Guests and waiters read a delivery robot's screen standing, with their eyes about 1.6 m up and 1.1 m away. The screen's middle is about 1.03 m above the floor. Design the housing around it.

Datum: the support post's axis at the housing's lower edge, y forward; the screen faces the rear. A base plate, 201.6 wide and 2.66 mm thick, fills the foot from y -81.7 to 90.8, and M3 screws come up through it at x ±92, y -74 and 85. The display glass is 200 x 107 x 1.8 mm with R6 corners, and has a 165 x 97 x 6 mm panel behind it.

On top go a 70 mm camera turret (bore 51.5 mm, three M3 threads on a 58 mm circle), a camera inside it with M3 threads 26 mm apart and a lead below, and a call button with a 19 mm barrel. The Wi-Fi aerial sits inside. Expect 50 N from a leaning hand; 300 a year, with up to 20,000 euros for tooling.

The aerial rules out metal, and the shape is closed on five sides, so I mould it in ABS. Walls are about 3 mm, with 1 degree of draft inside.

The screen face leans back 27.5 degrees. A line square to it rises 0.57 m over 1.1 m, which is where the reader's eyes are. With a sloping front as well, the housing is a wedge, 210 x 183 x 113 mm.

The glass lies in a seat 1.5 mm deep with 0.25 mm of play. The wall is 3.5 mm there, so 2 mm remains behind the glass as a frame round the panel's window. Shallow recesses in both cheeks leave a 3 mm rim.

The top is only 83 mm deep, so the turret stands in its middle, in a 1 mm groove that centres it. The button sits midway between turret and side. Four 8 mm bosses take melted-in M3 inserts. They start 2.66 mm up, so the walls hide the base plate's edge.

The model, in CadQuery:

```python
"""Head shell. Open below; origin over the post."""

import math
import cadquery as cq

CLEAR = {3: 3.4, 4: 4.5, 5: 5.5, 6: 6.6}  # clearance holes, ISO 273
SEAM = 0.5
HEAD_W, HEAD_L, HEAD_H, HEAD_REAR, SCREEN_LEAN, HEAD_LEAN = 210, 183, 113, -87.5, 27.5, 20
HEAD_ROUND, HEAD_FOOT_R, HEAD_RIM, HEAD_RECESS = 6, 1.5, 3, 1.5
GLASS, GLASS_R, GLASS_UP = (200, 107, 1.8), 6, 61
TURRET_Y = 13
TURRET_D = 70
CALL_X = 69
CALL_BARREL = 19
HEAD_WALL, SCREEN_WALL, CHEEK_WALL, DRAFT = 3, 3.5, 2.2, 1
GLASS_SUNK, LCD, LCD_WINDOW = 1.5, (165, 97, 6), (166, 98)  # 7 inch panel
HEAD_BASE_T = 2.66
HEAD_BOSS = 8
HEAD_BOSS_AT = (92, (-74, 85))
TURRET_BORE = 51.5
TURRET_SUNK = 1
TURRET_PCD = 58
SKY_CAMERA_PITCH = 26
SKY_CAMERA_HOLE = 10
INSERT_D = 4
INSERT_L = 6
SIDES = (1, -1)  # right, left


def sin(degrees):
    return math.sin(math.radians(degrees))


def cos(degrees):
    return math.cos(math.radians(degrees))


def tan(degrees):
    return math.tan(math.radians(degrees))


def pair(x, y=0):
    """A point and its mirror image."""
    return [(x, y), (-x, y)]


BOSSES = [p for y in HEAD_BOSS_AT[1] for p in pair(HEAD_BOSS_AT[0], y)]
TURRET_HOLES = [(TURRET_PCD / 2 * cos(a), TURRET_PCD / 2 * sin(a)) for a in (90, 210, 330)]
SCREEN_FACE = cq.Plane((0, HEAD_REAR + GLASS_UP * sin(SCREEN_LEAN), GLASS_UP * cos(SCREEN_LEAN)), (1, 0, 0), (0, -cos(SCREEN_LEAN), sin(SCREEN_LEAN)))


def head_profile(rear, front, top, bottom, radius):
    """The wedge from the side, drawn in from its rear, front, top and bottom by so much."""
    y0, y1, high = HEAD_REAR + rear / cos(SCREEN_LEAN), HEAD_REAR + HEAD_L - front / cos(HEAD_LEAN), HEAD_H - top
    points = [
        (y0 + bottom * tan(SCREEN_LEAN), bottom),
        (y1 - bottom * tan(HEAD_LEAN), bottom),
        (y1 - high * tan(HEAD_LEAN), high),
        (y0 + high * tan(SCREEN_LEAN), high),
    ]
    return (
        cq.Sketch()
        .polygon(points + points[:1])
        .vertices(">Y")
        .fillet(radius)
        .reset()
        .vertices("<Y")
        .fillet(HEAD_FOOT_R)
        .reset()
    )


def head_hollow():
    foot = HEAD_W / 2 - HEAD_RECESS - CHEEK_WALL
    crown = foot - HEAD_H * tan(DRAFT)
    drafted = (
        cq.Workplane("XZ")
        .polyline([(-foot, 0), (foot, 0), (crown, HEAD_H), (-crown, HEAD_H)])
        .close()
        .extrude(HEAD_L, both=True)
    )
    return (
        cq.Workplane("YZ")
        .placeSketch(head_profile(SCREEN_WALL, HEAD_WALL, HEAD_WALL, -5, HEAD_ROUND - HEAD_WALL))
        .extrude(HEAD_W / 2, both=True)
        .intersect(drafted)
        .faces("<X or >X")
        .edges()
        .filter(lambda e: e.Center().z > 1)
        .fillet(HEAD_WALL / 2)
    )


def head_boss():
    """A drafted boss with its insert hole, standing on the origin."""
    high, deep = HEAD_H / 2, INSERT_L + 1
    return (
        cq.Workplane("XZ")
        .polyline([
            (INSERT_D / 2, 0),
            (HEAD_BOSS / 2, 0),
            (HEAD_BOSS / 2 + high * tan(DRAFT), high),
            (INSERT_D / 2 - high * tan(DRAFT), high),
            (INSERT_D / 2 - deep * tan(DRAFT), deep),
            (INSERT_D / 2, deep),
        ])
        .close()
        .revolve(360, (0, 0, 0), (0, 1, 0))
    )


half, hollow, boss = HEAD_W / 2, head_hollow(), head_boss()
for x, y in BOSSES:
    hollow = hollow.cut(boss.translate((x, y, HEAD_BASE_T)))

shell = (
    cq.Workplane("YZ")
    .placeSketch(head_profile(0, 0, 0, 0, HEAD_ROUND))
    .extrude(half, both=True)
    .cut(hollow)
)

cheek = head_profile(HEAD_RIM, HEAD_RIM, HEAD_RIM, HEAD_RIM, HEAD_ROUND - HEAD_RIM)
for side in SIDES:
    shell = shell.cut(
        cq.Workplane("YZ", origin=(side * half, 0, 0)).placeSketch(cheek).extrude(-side * HEAD_RECESS)
    )

glass = cq.Sketch().rect(GLASS[0] + SEAM, GLASS[1] + SEAM).vertices().fillet(GLASS_R).reset()
shell = shell.cut(cq.Workplane(SCREEN_FACE).placeSketch(glass).extrude(-GLASS_SUNK))
shell = shell.cut(cq.Workplane(SCREEN_FACE).rect(*LCD_WINDOW).extrude(-GLASS_SUNK - LCD[2]))

turret = cq.Workplane("XY", origin=(0, TURRET_Y, HEAD_H))
shell = (
    shell
    .cut(turret.circle((TURRET_D + SEAM) / 2).circle((TURRET_BORE - SEAM) / 2).extrude(-TURRET_SUNK))
    .cut(turret.circle(SKY_CAMERA_HOLE / 2).extrude(-HEAD_WALL))
    .cut(turret.pushPoints(TURRET_HOLES + pair(SKY_CAMERA_PITCH / 2)).circle(CLEAR[3] / 2).extrude(-HEAD_WALL))
    .cut(turret.pushPoints([(CALL_X, 0)]).circle((CALL_BARREL + SEAM) / 2).extrude(-HEAD_WALL))
)

result = shell
```
